In a car radio's tuner, three cross rods rock together about one axis and set the station. This part ties their left ends to the left-hand pivot. Datum: the rocking axis.

- Rods: 4 mm diameter, with 2.3 mm spigots to be staked. Centres 8 mm below, 8 mm above and 22 mm above the axis, in one line.
- Pivot: a rivet with a 2 mm shank, staked on the axis.
- The rods' shoulders lie 2.8 mm inside the frame's side wall; the staked rod ends need 0.5 mm of that.
- Swing: 22.5° each way.
- Load: a hard push on the outermost button puts 94 N on this end, shared by the two rods nearest the axis.
- Dry cabin air, up to 70 °C.
- 50,000 needed each year.

Four holes in a line, loaded in their own plane, ask for no more than a flat blank. I take 1.2 mm DC01, pierced and blanked in one stroke of a compound die so that the hole spacing stays true, then tumbled and zinc-plated. With the 0.5 mm rod ends it leaves 1.1 mm to the frame.

The strap is 6 mm wide with round ends. Beside the 2.3 mm holes that leaves 1.85 mm of metal, about one and a half thicknesses, enough to pierce cleanly and to stake against. Round the pivot it widens to a 9.2 mm boss.

Each of the two inner rods brings 47 N. The highest bending is where the strap leaves the boss, 4.5 mm from the rod: 47 × 4.5 / 7.2 = 29 MPa. The 2 mm pivot hole bears 39 MPa. Both are low for mild steel.

The part in CadQuery (millimetres):

```python
"""Left arm."""

import cadquery as cq

T = 1.2
SHANK_D = 2
BAR_R = 8
ARM_R = 22
ROD_END = 2.3

arm = (
    cq.Workplane("XY")
    .center(0, (ARM_R - BAR_R) / 2)
    .slot2D(ARM_R + BAR_R + 6, 6, 90)
    .extrude(T)
    .union(cq.Workplane("XY").circle(4.6).extrude(T))
)

arm = (
    arm.faces(">Z")
    .workplane(origin=(0, 0, 0))
    .pushPoints([(0, -BAR_R), (0, BAR_R), (0, ARM_R)])
    .hole(ROD_END)
    .faces(">Z")
    .workplane(origin=(0, 0, 0))
    .hole(SHANK_D)
)

result = arm
```
